Our cargo drone stands on two skids, and each end of a skid needs a foot: four per craft, 240 a year.

The skid is a level carbon tube, 15.95 mm across, open at its ends. Counted from its end, 176 mm of it are free; then comes a fitting that reaches 11 mm below the tube's axis and mustn't touch the ground. The tube's axis should be 14 mm above level ground.

The craft weighs 46 kg loaded and may touch down at 1 m/s on rock, scree or snow. The foot should grip, soften the first knock and keep water and grit out of the tube. It has to stay on by itself when dragged sideways, yet come off by hand when worn. Sun and frost are normal.

Grip, softness and holding on by itself all point to rubber. EPDM stands sun and frost, and a simple press tool with a cavity and a core pays at 240 a year.

The foot is a closed sleeve. Its 28 mm outside puts the tube's axis at the wanted 14 mm and leaves 3 mm under the fitting. About 6 mm of rubber lies between tube and ground.

The bore is 15.5 mm, 0.45 mm under the tube, so the foot grips without glue and can still be twisted off. It covers 55 mm of tube, which gives the friction enough length against dragging. A 0.6 mm chamfer starts it on the tube.

The closed end is 5 mm thick. It keeps grit out and shields the cut end of the carbon. Both outer edges are rounded by 3 mm, so they don't catch on rock.

The part in OpenSCAD (millimetres):

```openscad
// Skid foot, drawn upright: the closed end's outer face is z = 0, and the skid's tube ends at z = 5.

$fn = 96;

FOOT_D = 28;
FOOT_L = 60;
FOOT_END = 5;
FOOT_BORE = 15.5;
FOOT_ROUND = 3;
LEAD_IN = 0.6;
eps = 0.01;

// Upright rod with both end edges rounded
module rod(d, length, round) {
    rotate_extrude()
        intersection() {
            offset(r = round) offset(delta = -round)
                translate([-d / 2, 0]) square([d, length]);
            square([d, length]);
        }
}

// Hole going down from the origin, with a 45 degree lead-in at its mouth
module hole(d, depth, lead_in) {
    translate([0, 0, -depth])
        cylinder(d = d, h = depth + eps);
    translate([0, 0, -lead_in])
        cylinder(r1 = d / 2, r2 = d / 2 + lead_in + eps, h = lead_in + eps);
}

difference() {
    rod(FOOT_D, FOOT_L, FOOT_ROUND);
    translate([0, 0, FOOT_L])
        hole(FOOT_BORE, FOOT_L - FOOT_END, LEAD_IN);
}
```
